This is the moving member of a drone's telescopic nose leg: it carries the wheel fork and slides 24 mm up into the strut. Datum: the top of the fork's crown, on the strut's axis, leg extended.

- Fork: crown 3 mm thick, four 3.4 mm holes on a 25 mm circle, at 45° to straight ahead.
- Strut: foot 30 mm up. Two bushes, bore 14.03 mm, at 30 to 40 and 74 to 84 mm. The strut must land on your part at full stroke.
- Spring: 13 mm outside, 7.8 mm inside, seated 86 mm up, 96 to 481 N.
- Guide: the 7 mm head of an M4 cap screw, 5 mm long, runs in a slot at the strut's back, centred 45 mm up. It transmits steering.
- Wheel motor lead: 2.5 mm, from the crown's left edge up the middle into a 6 mm sleeve, 12 mm deep in your top.

A hard landing puts 605 N up along the axis and 136 N backward on the wheel, whose axle lies 52 mm below the datum and 20 mm behind the axis. Dusty ground. 24 a year.

Nearly everything lies round one axis, so the part is turned from 7075-T6 bar; the groove, the spot face and the threads are then milled and drilled. It is hard anodised for sliding in the bushes.

The stem is 13.96 mm, which leaves 0.07 mm of play. The strut's foot is 30 mm up and must travel 24, so the flange is 6 mm high; its top is the end stop. It is 31 mm across, with four M3 threads for the fork.

At full stroke the landing bends the stem by about 20.6 N m at the lower bush. With a 6.1 mm bore the section has 257 mm³, so it bears 80 MPa, far below yield.

That bore takes the sleeve and the lead. A groove 3.2 mm wide and 4.5 mm high under the flange lets the lead in from the side. The lead turns upward where the groove's roof meets the bore, and on a sharp corner it can chafe through. A cone from 12 mm at the bore's foot would end 3 mm up, below that roof, and leave the corner sharp. So the foot is bored 9 mm wide up to the roof, and the bore's edge there is turned to a radius of 1 mm before the groove is milled. The radius ends 5.5 mm up, within the flange, so the stem keeps its full section. At 45 mm a 9.5 mm spot face, 1 mm deep, seats the guide screw. Its M4 thread runs through the wall into the bore. The 5 mm screw ends 2.1 mm inside the bore and leaves 4 mm for the lead; an 8 mm screw would crush it.

CAD program (FreeCAD, mm):

```python
"""Nose slider. Its flange is screwed to the fork's crown; its stem runs in the strut's bushes and bears on the spring.

z runs up the strut's axis from the floor, so the datum, the top of the fork's crown, lies at FORK_TOP (95.04); x points left and y aft.
"""

import math
import FreeCAD as App
import Part
from FreeCAD import Vector

LEAD_IN = 0.3
FORK_T = 3.04
FORK_Z = 92
FORK_TOP = FORK_Z + FORK_T
BOSS_D, BOSS_HIGH, BOSS_CIRCLE = 31, 6, 25  # the slider's flange
STROKE, SLIDER_D, SLIDER_BORE, LEG_BUSH = 24, 13.96, 6.1, (16.04, 14.03, 10)  # the leg telescopes in two bushes: outside, bore, length
GUIDE_SEAT = (9.525, 1)
LEAD_GROOVE, LEAD_MOUTH, LEAD_ROUND = (3.175, 4.5), 9, 1  # the hub motor's lead passes under the flange into the slider, and turns upward over a rounded edge
Y = Vector(0, 1, 0)
Z = Vector(0, 0, 1)


def sin(degrees):
    return math.sin(math.radians(degrees))


def cos(degrees):
    return math.cos(math.radians(degrees))


def turned(points):
    """A solid of revolution about z, from (radius, z) corners."""
    corners = [Vector(x, 0, z) for x, z in points]
    profile = Part.Face(Part.makePolygon(corners + corners[:1]))
    return profile.revolve(Vector(0, 0, 0), Z, 360)


STRUT_FOOT = FORK_TOP + BOSS_HIGH + STROKE  # it meets the slider's flange at the end of the stroke
GUIDE_Z = STRUT_FOOT + LEG_BUSH[2] + 5
BUSH_TOP = GUIDE_Z + STROKE + 5 + LEG_BUSH[2]
SLIDER_TOP = BUSH_TOP + 2
BOSS_HOLES = [(BOSS_CIRCLE / 2 * cos(a), BOSS_CIRCLE / 2 * sin(a)) for a in range(45, 360, 90)]
GUIDE_HEAD = Vector(0, SLIDER_D / 2 - GUIDE_SEAT[1], GUIDE_Z)

r, bore, shoulder = SLIDER_D / 2, SLIDER_BORE / 2, FORK_TOP + BOSS_HIGH
roof = FORK_TOP + LEAD_GROOVE[1]
slider = turned([(LEAD_MOUTH / 2, FORK_TOP), (BOSS_D / 2, FORK_TOP), (BOSS_D / 2, shoulder), (r, shoulder), (r, SLIDER_TOP - LEAD_IN), (r - LEAD_IN, SLIDER_TOP),
                 (bore, SLIDER_TOP), (bore, roof), (LEAD_MOUTH / 2, roof)])

# the groove starts within the mouth, clear of the bore's edge
groove = Part.makeBox(BOSS_D, LEAD_GROOVE[0], LEAD_GROOVE[1], Vector(LEAD_MOUTH / 2 - 1, -LEAD_GROOVE[0] / 2, FORK_TOP))
slider = slider.cut(groove).removeSplitter()

bore_edge = [e for e in slider.Edges
             if isinstance(e.Curve, Part.Circle)
             and abs(e.Curve.Radius - bore) < 1e-4
             and abs(e.Curve.Center.z - roof) < 1e-4]
slider = slider.makeFillet(LEAD_ROUND, bore_edge)  # the bore's lower edge, level with the groove's roof

holes = [Part.makeCylinder(GUIDE_SEAT[0] / 2, r, GUIDE_HEAD, Y),
         Part.makeCylinder(4 / 2, GUIDE_HEAD.y, GUIDE_HEAD, -Y)]
for x, y in BOSS_HOLES:
    holes.append(Part.makeCylinder(3 / 2, BOSS_HIGH, Vector(x, y, FORK_TOP), Z))
for hole in holes:
    slider = slider.cut(hole)

result = slider
Part.show(result)
```
